The rotor of a robot joint's motor drives a strain wave gear through this hollow part. Distances run from its front end.

- 0 to 7 mm: ball bearing, bore 30
- 7 to 18 mm: the gear's cam, bore 32, with a 2 mm keyway
- 43 to 48 mm: a rubber lip seal for Ø35, which keeps grease from the motor
- 54.5 to 76.5 mm: the rotor, bore 51, bonded on from the front and stopped at 76.5
- 82 to 89 mm: ball bearing, bore 30, stopped at 82
- 89 to 97.7 mm: a brake hub with a ground bore of 29.98, pressed on from the rear

A Ø20 tube with wires runs through the middle at another speed and mustn't touch. The peak torque is 2.5 N·m at up to 2,400 rpm. 1,500 are made a year.

Strength hardly matters here: 2.5 N·m in a Ø30 section with a Ø22 bore makes about 0.7 MPa of shear. The seal decides the material. At 2,400 rpm its lip rubs at π × 0.035 × 40 = 4.4 m/s, which would groove soft steel. 42CrMo4 is turned, induction hardened to 55 HRC under the seal and ground between centres, which sit in plugs in the bore's ends, so all seats run true to one another.

Diameters rise from both ends to one collar, so every neighbour slides on from its own side. The collar is Ø54 and 1.5 mm wide and stops the rotor. A Ø32.8 step behind it stops the rear bearing.

The shaft mustn't cut its seal. It goes through the lip front end first, and the lip is 1 mm or more under Ø35 until it is stretched. At the step up to Ø35 at 18 mm, a 0.4 mm chamfer would leave an edge of Ø34.2, which can cut it. So the step is a smooth cone 2.5 mm long at 20° to the axis, from Ø35 down to Ø33.2, with rounded edges. The cam still has a shoulder 0.6 mm high to stop on. The cam's key stands out to Ø33.6 and could catch the lip too, so it must not be glued in until the shaft is through the seal.

The bearing seats are Ø30.01 for a light press. The same rear diameter holds the brake hub with 0.03 mm of interference. The cam's seat is Ø31.98, so the cam goes on by hand, and a keyway 1.2 mm deep drives it.

The Ø22 bore clears the wire tube by 1 mm all round and leaves 3.8 mm of wall under the keyway.

CAD program (build123d, mm):

```python
"""Large motor shaft. Its front end, the brief's 0 mm, lies at z = -71, and its rear points to +z."""

from types import SimpleNamespace as Sizes
from build123d import *

PUSH = 0.02  # a seat that is pushed home by hand is this much under its hole
SLIP = 0.04  # a pilot or a bonded seat is this much under its hole
BEARING_PRESS = 0.01  # k5
LEAD_IN = 0.5
GAP = 0.5  # between two links that turn
BAND_WALL, BAND_STRETCH = 1.5, 1.5
TIP_GAP = 1
CAM_HUB, CAM_KEY, CAM_KEY_L, KEYWAY = 11, 2, 8, 1.2  # DIN 6885
SEAL_LEAD, SEAL_DROP = 2.5, 1.8  # the cone that opens the seal's lip: its length, and its drop in diameter, which makes 20 degrees
WAVE_H = 1
ENCODER_Z = 12
READ = 1.3
RING_T = 1.5
MOTOR_RING_Z = ENCODER_Z - READ - RING_T
HUB_TOP = MOTOR_RING_Z + RING_T
LARGE = Sizes(
    name="Large", od=116, neck=114, branch=113, blend=5, end=-70, reach=79.5, lip=14, seam=50, slant=9, top=73, edge=7, dish=90,
    pillar_r=49.5, pillar_angle=0,
    spigot=100, way=88, radial_m=4, radial_l=12, dowel_angle=90, collar=104, seal=(104, 111, 5), recess=60, tube_seat=5,  # interface
    gear=110, ratio=100, gear_pcd=102, out_pcd=77, screws=12, m=4, gear_screw=35, out_screw=25, out_web=6.5,  # strain wave gear, size 25
    gear_face=-64, spline=85, spline_w=10, teeth=63.5, race=88, race_foot=88, race_z=-52, brim=3, diaphragm=88, cam_bore=32,
    wall_top=-21, shaft_seal=(35, 47, 5), bearing=(30, 42, 7), shaft_bore=22, tube_bearing=(20, 27, 4), tube_bore=16,
    motor=85, stack=18, coil=5.5, rim=2.2, air=63, rotor_bore=51, motor_room=92, ledge=11, plate=108, plate_t=10,
    pin_r=43, star_seat=35, clutch=45, star_teeth=3, tooth_root=10, ring=(50, 65), track_r=28.75, rib_angle=60, bus_angle=-25, bus_r=45)
SMALL = Sizes(
    name="Small", od=78, neck=77, branch=75, blend=4, end=-56, reach=57, lip=10, seam=36, slant=9, top=55, edge=6, dish=54,
    pillar_r=31.5, pillar_angle=60,
    spigot=64, way=52, radial_m=3, radial_l=10, dowel_angle=102, collar=66, seal=(66, 73, 4), recess=30, tube_seat=3.5,  # interface
    gear=72, ratio=120, gear_pcd=66, out_pcd=54, screws=8, m=3, gear_screw=20, out_screw=16, out_web=5.5,  # strain wave gear, size 17
    gear_face=-54.5, spline=60, spline_w=6.5, teeth=43.2, race=53, race_foot=59, race_z=-40, brim=3, diaphragm=60, cam_bore=18,
    wall_top=-23.5, shaft_seal=(20, 26, 3), bearing=(17, 26, 5), shaft_bore=13, tube_bearing=(12, 18, 4), tube_bore=9,
    motor=50, stack=8, coil=4, rim=1.6, air=35, rotor_bore=26, motor_room=57, ledge=-5, plate=71, plate_t=8,
    pin_r=26.5, star_seat=20, clutch=28, star_teeth=2, tooth_root=7, ring=(20, 34.5), track_r=13.5, rib_angle=90, bus_angle=0, bus_r=29.5)
LARGE.clip = Sizes(t=1.5, groove=33, slot=1.6, lug=5.6, back=3.9, hole=2.5, wide=5, gap=5)  # DIN 471
SMALL.clip = Sizes(t=1.2, groove=19, slot=1.3, lug=4, back=2.6, hole=2, wide=4, gap=3.6)  # DIN 471
for s in (LARGE, SMALL):
    s.face = s.end - GAP  # the next link's lip bears here
    s.lip_od = s.branch - 2 * BAND_WALL
    s.band_bore = s.lip_od - BAND_STRETCH
    s.spigot_l = s.lip - TIP_GAP
    s.span = s.reach - s.face  # from axis to axis of two joints that are plugged together
    s.stack_z = s.wall_top + 1 + s.coil
    s.deck = s.ledge + s.plate_t  # top of the bearing plate
    s.mouth = s.plate + 0.6  # guides the plate, and with it the rotor, before the magnets reach the stator
    s.front_z = s.gear_face - s.bearing[2]  # front bearing, and the shaft's end
    s.tube_z = s.front_z - WAVE_H - s.tube_seat  # the cable tube's head bears here
    s.out_z = s.gear_face - s.out_web  # the heads of the output flange's screws bear here


def section(corners):
    """Half section about z. A corner is (diameter, z); a third number chamfers it, or rounds it if negative."""
    with BuildSketch(Plane.XZ) as sketch:
        with BuildLine():
            Polyline([(c[0] / 2, c[1]) for c in corners], close=True)
        make_face()
        for d, z, size in (c for c in corners if len(c) == 3):
            corner = sketch.vertices().sort_by_distance((d / 2, z))[0]
            chamfer(corner, size) if size > 0 else fillet(corner, -size)
    return sketch.sketch


def tube_bearing_z(s):
    return s.deck + HUB_TOP - s.tube_bearing[2]


def motor_shaft_section(s, stock=0):
    """stock: what the seats and the seal's track keep for grinding."""
    seat, cam, seal = s.bearing[0] + BEARING_PRESS + stock, s.cam_bore - PUSH + stock, s.shaft_seal[0] + stock
    cam_top, rotor_top, top = s.gear_face + CAM_HUB, s.stack_z + s.stack + 2, tube_bearing_z(s) - 1.4
    rotor, shoulder = s.rotor_bore - SLIP + stock, s.bearing[0] + 2.8
    return [(s.shaft_bore, s.front_z), (seat, s.front_z, LEAD_IN), (seat, s.gear_face), (cam, s.gear_face, 0.2), (cam, cam_top), (seal - SEAL_DROP, cam_top, -0.1), (seal, cam_top + SEAL_LEAD, -1),
            (seal, s.stack_z - 2), (rotor, s.stack_z - 2, LEAD_IN), (rotor, rotor_top), (s.rotor_bore + 3, rotor_top), (s.rotor_bore + 3, rotor_top + 1.5),
            (shoulder, rotor_top + 1.5), (shoulder, s.ledge), (seat, s.ledge), (seat, top, 0.3), (s.shaft_bore, top)]


def key_place(s):
    """On the keyway's floor, with z pointing outward."""
    return Pos(s.cam_bore / 2 - KEYWAY, 0, s.gear_face + CAM_HUB / 2) * Rot(0, 90, 0)


def make_key():
    with BuildPart() as key:
        with BuildSketch():
            SlotOverall(CAM_KEY_L, CAM_KEY)
        extrude(amount=CAM_KEY)
    return key.part


LARGE.sockets = {"J1": (21, 255, 90), "J2": (26, 335, 90), "J3": (30, 180, 90), "J4": (24, 84, 90), "J6": (37, 221, 90)}
SMALL.sockets = {"J1": (16, 240, 90), "J2": (16, 305, 90), "J3": (17, 172, 90), "J4": (12, 105, 90), "J5": (12, 15, 90), "J6": (23.25, 208, 90)}
LARGE.bus_pins = ["+48V", "+48V", "CANH", "GND", "GND", "CANL"]
SMALL.bus_pins = ["+48V", "CANH", "GND", "CANL"]
LARGE.gear_name = "strain wave reducer size 25, 100:1, hat type with crossed roller bearing and keyed cam, 87 N m"
SMALL.gear_name = "strain wave reducer size 17, 120:1, hat type with keyed cam, 24 N m, on a slim crossed roller bearing made to order"
LARGE.motor_name = "frameless torque motor 85 x 18, bore 51, 1.9 N m, 48 V"
SMALL.motor_name = "frameless torque motor 50 x 8, bore 26, 0.25 N m, 48 V, without Hall sensors"
LARGE.grams = Sizes(flexspline=110, spline=180, cam=150, inner=440, outer=480, stator=299, winding=60, rotor=155, bearing=26, tube_bearing=6, ring=10, seal=8, wave=2.5, lining=0.5, shim=2.5, clip=4, liner=3.8)
SMALL.grams = Sizes(flexspline=45, spline=65, cam=55, inner=110, outer=120, stator=40, winding=20, rotor=33, bearing=8, tube_bearing=3, ring=4.5, seal=3, wave=0.6, lining=0.3, shim=1.2, clip=1.3, liner=1.6)
LARGE.wave, SMALL.wave = Sizes(t=0.5, free=2.4, force=120), Sizes(t=0.25, free=1.7, force=31)
LARGE.poles, SMALL.poles = 64, 32
LARGE.phase_wire, SMALL.phase_wire = ("AWG16 PTFE", 9), ("AWG22 PTFE", 3.4)
LARGE.tails, SMALL.tails = {"J1": 41, "J2": 42}, {"J1": 37, "J2": 37}  # from each bus plug to its tie
LARGE.lead_lengths, SMALL.lead_lengths = (16, 70, 31, 45), (15, 65, 28, 34)  # motor, before and behind its dab of silicone; brake; encoders
s = LARGE

with BuildPart() as shaft:
    revolve(section(motor_shaft_section(s)), Axis.Z)
    add(key_place(s) * make_key(), mode=Mode.SUBTRACT)

result = shaft.part
```
